Inside the hollow spindle of a wafer prealigner, a push rod rises and a jaw rod has to move outward by the same amount. This part links the two. It swings on a fixed 2 mm cross pin, which is the datum.

- Push rod: vertical, 3.9 mm across, flat end, axis 5.8 mm inward of the pin. Its end starts 3.05 mm below the pin and rises 3 mm.
- Jaw rod: horizontal, 2.9 mm across, flat end, axis 5.8 mm above the pin. Its end starts 0.05 mm inward of the pin and moves 3 mm outward.
- Room: a slot 4 mm wide, with its floor 3.7 mm below the pin and its outer end 6.2 mm from it.

The actuator pushes with 20 N at most, and a spring drives the rods back. Expect at least 120 strokes an hour, day and night, in clean-room grease. We need 300 a year.

The push arrives from below and must leave sideways at 1:1, so the crank has two equal 6 mm arms at a right angle. They swing 15° to either side of square to their rods. That gives 2 x 6 x sin 15° = 3.1 mm of stroke, while the tips wander only 6 x (1 - cos 15°) = 0.2 mm across the rod ends. They also turn by 30° on the way, so each rubs 1.5 x π x 30/180 = 0.8 mm a stroke.

The tips are round, 1.5 mm in radius, so they roll and slide on the flat ends without an edge digging in. The body is 3.8 mm wide and the slot's walls keep it upright with 0.1 mm on each side. The bore is 2.05 mm, a free fit on the pin.

It is milled from Nitronic 60 (UNS S21800), a stainless that resists galling on the rods' stainless 303 and has no coating for the tips to wear through. A crank of stainless 304 would tend to gall on them, as both steels are soft; over 120 x 24 x 365 = 1.05 million strokes a year, grease alone is too weak a guard. The webs are 1.8 mm thick. At 20 N their inner end sees 20 x 3 / (3.8 x 1.8² / 6) = 29 MPa, which is low for this steel. Fillets of 1.1 mm let a 2 mm cutter round the corners.

The model, in OpenSCAD:

```openscad
// Bell crank. Turns the push rod's rise into the jaw rod's outward stroke; pivot and tips run in clean-room grease
// Stock: Nitronic 60 (UNS S21800), against galling on the stainless 303 rods

$fn = 96;

crank_w = 3.8;
crank_bore = 2.05;
crank_arm = 6;
crank_tip_r = 1.5;
crank_hub_r = 2.5;
crank_web = 1.8;
crank_fillet = 1.1;

module outline() {
    circle(r = crank_hub_r);
    for (a = [90, 180])
        rotate(a) {
            translate([crank_arm / 2, 0])
                square([crank_arm, crank_web], center = true);
            translate([crank_arm, 0])
                circle(r = crank_tip_r);
        }
}

module side() {
    difference() {
        // Fillets where the arms meet the hub and the tips
        offset(r = -crank_fillet)
            offset(delta = crank_fillet)
                outline();
        circle(d = crank_bore);
    }
}

module crank() {
    rotate([90, 0, 90])
        linear_extrude(height = crank_w, center = true)
            side();
}

crank();
```
